One of two frames that saw up and down through a loaf. Heights are along the blades from the axis of the 16 mm carrier rod that drives the frame, in mm.

- 16 blades, 24 apart, in a line 32 in front of the rod's axis. Each pulls with up to 120 N.
- Blade holders: 5.5 shanks. Lower heads, 8 square, bear at height 45; upper ones pass through 9.6 springs that bear at 341.
- Rod: two bushes, 20 outside, 25 long, with 2 mm flanges, between drive plates 306 apart. The frame is lifted out without removing the rod.
- A 10 mm guide pin stands up at the centre, in the rod's plane.
- Opening for bread: 394 wide, from 111 to 290 up at the blades, sloping down 14° toward the rod.
- The twin frame's blades run midway between these, moving the opposite way.
- Room: 240 either side of centre, but 229 beside the drive's bearing housings, which reach up to 53 at the bottom of the stroke; 19 behind the rod's axis.
- Stroke 25.6, 734 a minute. 1,000 a year.

At 734 strokes a minute the frame sees at least 76 m/s², so every kilogram costs 76 N or more at the drive. That points to aluminium. Milled from plate it would start as a block of about 26 kg, so I sand cast it in A356 with 1.5° draft and mill only the faces that fit.

The ring is 30 mm thick round a 400 x 262 mm window. On the bottom rail, 26 mm deep, 16 x 120 N over 400 mm, taken as freely held, gives 96 N m / 3,380 mm³ = 28 MPa. The top rail is 30 mm deep, but the guide pin's bore weakens its middle, so it comes to about the same. The end rails stay solid because the blades, in front of the ring, also twist them. The side rails are pocketed.

Two cast ribs are milled into 10 mm lugs that carry the holders. The 14 mm gaps let the twin's lugs pass with 2 mm each side.

The feet are milled flat at the rod's axis and hold half of each bush, so with the caps off the frame lifts away.

CAD program (CadQuery, mm):

```python
"""Front frame, lying on its back: y, called v, is the height from the rod's axis, which runs along x at z = SEAT_Z."""

import cadquery as cq

PITCH, BLADES = 12, 31
BLADE_X = [PITCH * (k - BLADES // 2) for k in range(BLADES)]
HOLDER_D = 5.5
HEAD_D = 9.5
HEAD_SQUARE = 8
HOLDER_HOLES = (HOLDER_D + 0.05, HOLDER_D + 0.2)  # the lower holders are pressed in by their knurls, the upper ones slide
LOWER_SEAT, UPPER_SEAT = 45, 341
FRAME_U, FRAME_T, FRAME_HALF, FRAME_V, DRAFT = 48, 30, 224, (36, 354), 1.5
WINDOW_HALF, WINDOW_V, FRAME_WALL, PARTING = 200, (62, 324), 6, 22
POCKET_PITCH, POCKETS_V = 88, (193, 281)  # in the side rails
TOOTH_W, TOOTH_L, TOOTH_H, LEDGE = 10, 14, 26, 3  # the lugs that carry the holders, milled from two cast ribs
RIBS_V, GAP_Z = (LOWER_SEAT + (TOOTH_L - LEDGE) / 2, UPPER_SEAT - (TOOTH_L - LEDGE) / 2), FRAME_T + 1
LOWER_LEDGE_Z, UPPER_LEDGE_Z = FRAME_U - HEAD_SQUARE / 2 - 0.1, FRAME_U - HEAD_D / 2 - 1
CARRIER_U = 32
END_X = 153
SEAT_Z = FRAME_U - CARRIER_U
BUSH_D = 20
BUSH_LIP = 2
END_PLAY = 0.2
FOOT_W = 22
FOOT_L = 50
CAP_SCREW = 17
FOOT_X = END_X - END_PLAY - BUSH_LIP - FOOT_W / 2
FOOT_H, FOOT_CUT = 23, 31  # as cast, and the v up to which the feet are milled
CAP_HOLES = [(x, v) for x in (-FOOT_X, FOOT_X) for v in (-CAP_SCREW, CAP_SCREW)]
TOOLING_HOLES = [(a * (FRAME_HALF + WINDOW_HALF) / 2, POCKETS_V[0] + b * POCKET_PITCH / 2) for a in (-1, 1) for b in (-1, 1)]  # hold a frame on the mill
GUIDE_PIN_D = 10
GUIDE_PIN_IN = 20


def rounded(width, height, radius):
    """A rectangle with rounded corners."""
    return cq.Sketch().rect(width, height).vertices().fillet(radius)


def drafted(sketch, points, top, taper):
    """The sketch at each point, drafted from the parting plane up to top and down to 0."""
    profile = cq.Workplane("XY", origin=(0, 0, PARTING)).pushPoints(points).placeSketch(sketch)
    upper = profile.extrude(top - PARTING, taper=taper)
    lower = profile.extrude(-PARTING, taper=taper)
    return upper.union(lower)


def frame_casting(count):
    """A blade frame as cast, lying on its back; y is v."""
    outside = rounded(2 * FRAME_HALF, FRAME_V[1] - FRAME_V[0], 12)
    window = rounded(2 * WINDOW_HALF, WINDOW_V[1] - WINDOW_V[0], 6)
    foot = cq.Sketch().rect(FOOT_W + 5, FOOT_L / 2 + FRAME_V[0] + 3)
    foot_v = (FRAME_V[0] + 3 - FOOT_L / 2) / 2
    ribs = (
        cq.Workplane("XY", origin=(0, 0, FRAME_T))
        .pushPoints([(0, v) for v in RIBS_V])
        .placeSketch(rounded(2 * PITCH * (count - 1) + TOOTH_W + 8, TOOTH_L + LEDGE, 3))
        .extrude(TOOTH_H, taper=DRAFT)
    )
    casting = (
        drafted(outside, [(0, sum(FRAME_V) / 2)], FRAME_T, DRAFT)
        .cut(drafted(window, [(0, sum(WINDOW_V) / 2)], FRAME_T, -DRAFT))
        .union(drafted(foot, [(-FOOT_X, foot_v), (FOOT_X, foot_v)], FOOT_H, DRAFT))
        .union(ribs)
    )

    # roots of the ribs
    lower_root, upper_root = (
        cq.selectors.BoxSelector((-WINDOW_HALF + 5, v - 10, FRAME_T - 0.1), (WINDOW_HALF - 5, v + 10, FRAME_T + 0.1))
        for v in RIBS_V
    )
    casting = casting.edges(lower_root + upper_root).fillet(2)

    # where the feet meet the lower rail
    foot_root = cq.selectors.BoxSelector(
        (-FRAME_HALF, FRAME_V[0] - 1, FOOT_H - 0.1), (FRAME_HALF, FRAME_V[0] + 1, FOOT_H + 0.1)
    )
    casting = casting.edges("|X").edges(foot_root).fillet(3)

    # pockets in the side rails; the end rails are solid, as the blades twist them
    pocket_x = (FRAME_HALF + WINDOW_HALF) / 2
    pockets = (
        cq.Workplane("XY")
        .pushPoints([(x, v) for x in (-pocket_x, pocket_x) for v in POCKETS_V])
        .placeSketch(rounded(FRAME_HALF - WINDOW_HALF - 2 * FRAME_WALL, POCKET_PITCH - 2 * FRAME_WALL, 4))
        .extrude(PARTING, taper=DRAFT)
        .faces(">Z")
        .edges()
        .fillet(2.5)
    )
    return casting.cut(pockets)


count = len(BLADE_X[::2])

frame = frame_casting(count)

# feet
frame = frame.cut(
    cq.Workplane("XY", origin=(0, FOOT_CUT - 70, SEAT_Z)).box(2 * FRAME_HALF, 70, 10, centered=(True, False, False))
)
frame = frame.cut(
    cq.Workplane("XY")
    .pushPoints([(x + side * (FOOT_W + 12) / 2, FOOT_CUT - 40) for x in (-FOOT_X, FOOT_X) for side in (-1, 1)])
    .slot2D(80, 12, 90)
    .extrude(FRAME_T)
)
frame = frame.cut(
    cq.Workplane("YZ", origin=(0, 0, SEAT_Z)).circle(BUSH_D / 2).extrude(FRAME_HALF, both=True)
)
frame = frame.cut(cq.Workplane("XY").pushPoints(TOOLING_HOLES + CAP_HOLES).circle(3.3).extrude(FRAME_T))

# ledges and lugs
for v, z in ((LOWER_SEAT - 10, LOWER_LEDGE_Z), (UPPER_SEAT, UPPER_LEDGE_Z)):
    frame = frame.cut(
        cq.Workplane("XY", origin=(0, v, z)).box(2 * FRAME_HALF, 10, 20, centered=(True, False, False))
    )
for v in RIBS_V:
    frame = frame.cut(
        cq.Workplane("XY", origin=(0, v, GAP_Z))
        .rarray(2 * PITCH, 1, count + 1, 1)
        .box(2 * PITCH - TOOTH_W, 2 * TOOTH_L, TOOTH_H, centered=(True, True, False))
    )  # the other frame's lugs run here
for seat, d in zip((LOWER_SEAT, UPPER_SEAT), HOLDER_HOLES):
    frame = frame.cut(
        cq.Workplane("XZ", origin=(0, seat, FRAME_U))
        .rarray(2 * PITCH, 1, count, 1)
        .circle(d / 2)
        .extrude(TOOTH_L + 1, both=True)
    )

# guide pin, and the hole for its set screw, tapped M6
frame = frame.cut(
    cq.Workplane("XZ", origin=(0, FRAME_V[1], SEAT_Z)).circle(GUIDE_PIN_D / 2).extrude(GUIDE_PIN_IN)
)
frame = frame.cut(
    cq.Workplane("XY", origin=(0, FRAME_V[1] - GUIDE_PIN_IN / 2, 0)).circle(3).extrude(SEAT_Z)
)  # tapped M6

result = frame
```
